- A float rides in an upright cage on the floor of a drinking-water tank. This part keeps it in and sets how high it rises. The user takes it out now and then to clean the float, reaching down into the tank.
- Datum: the cage's top rim and its axis.
- Cage: rigid clear plastic, bore 23.5 at the rim and 0.1 less at 5 below it, outside diameter 26.4. Two slits, 6 wide at the rim, run its full height.
- Float: 22 in diameter, flat top. It must stop 5 below the rim, where its magnet faces a switch.
- Force from the float: under 0.1 N.
- Air must escape as the tank fills.
- Cold water, washing-up liquid, wet fingers, no tools.
- Needed: 50,000 a year.

With almost no load, the real demands are a grip in a slitted bore and easy removal by wet fingers. A soft stopper does both, so I choose silicone, compression moulded, safe in drinking water and with no snap to break in the rigid cage.

The plug is a ring 23.9 across in the 23.5 bore, held by that 0.4 of squeeze. It is hollow with a 2.5 wall, so it yields easily, and its lower edge is tapered to enter the bore. It reaches exactly 5 below the rim, and the float's top stops against its end face.

A 2 mm disc of 26.9 diameter rests on the rim and sets that depth. On it stands a flat stalk, 14 wide, 3 thick and 14 high, to pinch and pull. Two 4 mm holes beside the stalk let the air out.

The part in CadQuery (millimetres):

```python
"""Cage cap. A soft stopper, which is pulled out by its stalk to clean the float."""

import cadquery as cq

THIN = 2
DRAFT = 0.6
CAGE_BORE = 23.5
CAGE_WALL = 1.5
CAGE_PLUG = 5
SIDES = (-1, 1)

r = CAGE_BORE / 2 + 0.2
cap = (
    cq.Workplane("XZ")
    .polyline([
        (0, 0),
        (r - 2.5, 0),
        (r - 2.5, -CAGE_PLUG),
        (r - 0.6, -CAGE_PLUG),
        (r, 1 - CAGE_PLUG),
        (r, 0),
        (r + CAGE_WALL, 0),
        (r + CAGE_WALL, THIN),
        (0, THIN),
    ])
    .close()
    .revolve(360, (0, 0, 0), (0, 1, 0))
)

outline = cq.Sketch().rect(14, 3).vertices().fillet(1)
stalk = cq.Workplane("XY", origin=(0, 0, THIN)).placeSketch(outline).extrude(16 - THIN, taper=DRAFT)

vents = cq.Workplane("XY").pushPoints([(0, s * 6) for s in SIDES]).circle(4 / 2).extrude(THIN)

result = cap.union(stalk).cut(vents)  # air gets out
```
